The top plate of a seabed crawler's frame carries its machinery; one is needed. Positions run back from the frame's front end and sideways from its centre line. The frame is 520 mm wide, of 50 mm tube: side rails, a front bar, and cross bars centred at 755 and 1,475. A slew drive stands at 190; its 124 mm body hangs through, with six M6 on a 138 circle. An electronics drum stands at 585, with a 296 flange, plugs below it within 227, and four M8 on a 278 circle. A pump stands at 1,045, with four M8 on 176. Cable plugs of up to 38 mm pass at 470, 180 to each side, and at 285, 160 left. Two anodes hang at 125, 140 to each side, on M6 screws 70 apart; an earthing wire takes an M5 at 190, 110 left. Hoop feet at 1,065, 222 to each side, lift 4,000 N; instruments add 200 N.

One flat plate can locate everything, so I laser-cut it from 8 mm 6061 and weld it to the tubes. It is 504 mm wide, 8 mm inside the frame on each side, which leaves a ledge for the weld. At 1,507 mm long it ends just behind the second cross bar.

Eight millimetres give an M6 thread eight turns, so the slew drive and the anodes screw straight into the plate. The hoop's feet stand largely over the side rails, and the plate hardly bends under them. Instruments in mid-span make 200 × 420 / 4 = 21 N m, about 10 MPa in a strip 200 mm wide.

The drive's hole is 125 mm. The drum's is 236 mm, which clears its plugs and leaves a 30 mm ring as a seat. Cable ways are 42 mm. Four windows with 25 mm corners, between the machines, take out 3.4 kg. The small holes are drilled and tapped after cutting.

CAD program (build123d, mm):

```python
"""Deck. y = 0 lies 275 mm behind the frame's front end, and y runs back; x runs left from the centre line; z = 0 is the underside, on the tubes."""

import math
from collections import namedtuple
from build123d import *

UP = (Align.CENTER, Align.CENTER, Align.MIN)
Z = Vector(0, 0, 1)
COARSE = {3: 0.5, 4: 0.7, 5: 0.8, 6: 1, 8: 1.25, 10: 1.5, 12: 1.75, 16: 2}
CLEAR = {3: 3.4, 4: 4.5, 5: 5.5, 6: 6.6, 8: 9, 10: 11, 12: 13.5, 14: 14.5}
Holes = namedtuple("Holes", "points along d depth pitch blind reamed sunk", defaults=[0])


def plain(points, along, d, depth, reamed=False, sunk=0):
    return Holes(points, along, d, depth, 0, False, reamed, sunk)


def tapped(points, along, d, depth, blind=False, pitch=None):
    return Holes(points, along, d, depth, pitch or COARSE[d], blind, False)


def ring(pcd, count, start=0):
    """Points on a bolt circle."""
    turns = [math.radians(start + 360 * k / count) for k in range(count)]
    return [(pcd / 2 * math.cos(a), pcd / 2 * math.sin(a)) for a in turns]


ANODE_HOLES = (-35, 35)
DECK_ANODES = [(-140, -150), (140, -150)]
POD_PCD = 138
POD_BOLTS = 6
CAN_D = 124
POD_HOLE = CAN_D + 1
FRAME_W = 520
FRAME_FRONT = -275
DECK_T, DECK_INSET, DECK_REAR = 8, 8, 1240
DECK_WINDOWS = [(0, 1035, 380, 240), (0, 580, 380, 110), (-160, 790, 70, 200), (160, 790, 70, 200)]  # x, y, wide, long
DECK_WAYS = [(-180, 195), (180, 195), (160, 10)]
DECK_WAY_D = 42
DRUM_Y = 310
DRUM_PCD = 278
DRUM_WINDOW = 236
DRUM_SCREWS = ring(DRUM_PCD, 4, 22.5)
PUMP_Y = 770
PUMP_PCD = 176
SLEW_Y = -85
BOND_DECK = (110, SLEW_Y)
DECK_HOLES = [tapped([(x, SLEW_Y + y, DECK_T) for x, y in ring(POD_PCD, POD_BOLTS, 90)] + [(x, y + dy, DECK_T) for x, y in DECK_ANODES for dy in ANODE_HOLES], -Z, 6, DECK_T), tapped([(*BOND_DECK, DECK_T)], -Z, 5, DECK_T),
              plain([(x, DRUM_Y + y, DECK_T) for x, y in DRUM_SCREWS] + [(x, PUMP_Y + y, DECK_T) for x, y in ring(PUMP_PCD, 4)], -Z, CLEAR[8], DECK_T)]


def drill(tables):
    """Cuts holes into the part that is being built. A blind thread is drilled three pitches deeper."""
    for h in tables:
        with Locations(*[Plane(p, z_dir=h.along) for p in h.points]):
            Cylinder(h.d / 2, h.depth, align=UP, mode=Mode.SUBTRACT)
            if h.sunk:
                Cone(h.sunk / 2, 0, h.sunk / 2, align=UP, mode=Mode.SUBTRACT)
            if h.blind:
                core, deep = (h.d - h.pitch) / 2, h.depth + 3 * h.pitch
                Cylinder(core, deep, align=UP, mode=Mode.SUBTRACT)
                with Locations((0, 0, deep)):
                    Cone(core, 0, core / math.tan(math.radians(59)), align=UP, mode=Mode.SUBTRACT)


front = FRAME_FRONT + DECK_INSET
with BuildPart() as deck:
    with BuildSketch():
        with Locations((0, (front + DECK_REAR) / 2)):
            RectangleRounded(FRAME_W - 2 * DECK_INSET, DECK_REAR - front, 6)
        for x, y, wide, long in DECK_WINDOWS:
            with Locations((x, y)):
                RectangleRounded(wide, long, 25, mode=Mode.SUBTRACT)
        for at, d in [((0, SLEW_Y), POD_HOLE), ((0, DRUM_Y), DRUM_WINDOW), *[(way, DECK_WAY_D) for way in DECK_WAYS]]:
            with Locations(at):
                Circle(d / 2, mode=Mode.SUBTRACT)
    extrude(amount=DECK_T)
    drill(DECK_HOLES)

result = deck.part
```
